A two-pole induction motor for 50 Hz needs a stator core that carries its alternating field and holds its coils. Sizes count from the motor's axis.
- Housing: a bore of 175.0 mm grips the core over 140 mm of length, with 0.25 mm of interference on diameter at 20 °C.
- Rotor: 94.1 mm across and 140 mm long, with an air gap of 0.45 mm all round. Its sheets should come out of the same strip.
- Winding: 24 equally spaced coil sides, each of 48 turns of two 0.9 mm wires, put in from the bore.
- Each coil side lies in a film 0.25 mm thick and is closed towards the bore by a film wedge, which needs a stop at radius 48.6 mm.
- Field: 9.8 mWb per pole.
- Torque: up to 55 Nm, passed to the housing.
- Quantity: 30,000 a year.

An alternating field would drive eddy currents through solid steel, so the core is a stack of 280 sheets of M400-50A, each 0.5 mm thick, stamped and interlocked in the die. The 95 mm bore leaves the rotor's sheets as its middle.

Half the pole's flux passes through the yoke, which is 22 mm deep: 4.9 mWb / (22 x 140 mm) = 1.6 T. Four grooves, 6 mm wide, run along the outside. Behind them 20.4 mm is left, at 1.7 T.

The 24 teeth have parallel flanks 5.6 mm apart, so the flux density stays even along them. At the field's peak it is 1.57 x 9.8 mWb / (12 x 5.6 x 140 mm) = 1.6 T.

Each slot has a round bottom and an area of 144 mm². The copper takes 96 x 0.636 = 61 mm², or 42%, which leaves room for film and for winding. The mouth is 2.8 mm wide and passes the 0.9 mm wires. Behind it the slot widens to 7.1 mm, so the tooth tips hold the wedge in.

CAD program (CadQuery, mm):

```python
"""Stator core."""

from math import cos, radians, sin, tan
import cadquery as cq

STATOR_FIT = 0.25
CORE_L = 140
STATOR_R = 87.5
BORE_R = 47.5
CLEAT_DEPTH = 1.5
SLOTS, TOOTH, SLOT_FROM, SLOT_CENTRE, SLOT_MOUTH = 24, 5.6, 48.6, 60.5, 2.8


def slot_flank(inset, x):
    """Half the width of a slot at x."""
    half = radians(180 / SLOTS)
    return x * tan(half) - (TOOTH / 2 + inset) / cos(half)


def stator_slot(inset, start):
    """A slot along +x between parallel teeth, with a round bottom."""
    half = radians(180 / SLOTS)
    radius, mouth = SLOT_CENTRE * sin(half) - TOOTH / 2 - inset, slot_flank(inset, start)
    x, y = SLOT_CENTRE - radius * sin(half), radius * cos(half)
    return (
        cq.Workplane("XY")
        .polyline([(x, y), (start, mouth), (start, -mouth), (x, -y)])
        .threePointArc((SLOT_CENTRE + radius, 0), (x, y))
        .close()
        .extrude(CORE_L / 2, both=True)
    )


slot = stator_slot(0, SLOT_FROM).val()
slots = cq.Workplane("XY").newObject(
    [slot.rotate((0, 0, 0), (0, 0, 1), i * 360 / SLOTS) for i in range(SLOTS)]
)
mouths = (
    cq.Workplane("XY")
    .polarArray(BORE_R, 0, 360, SLOTS)
    .rect(4, SLOT_MOUTH)
    .extrude(CORE_L / 2, both=True)
)
cleats = (
    cq.Workplane("XY")
    .polarArray(STATOR_R, 0, 360, 4)
    .rect(2 * CLEAT_DEPTH, 6)
    .extrude(CORE_L / 2, both=True)
)

result = (
    cq.Workplane("XY")
    .circle(STATOR_R + STATOR_FIT / 2)
    .circle(BORE_R)
    .extrude(CORE_L / 2, both=True)
    .cut(slots)
    .cut(mouths)
    .cut(cleats)
)
```
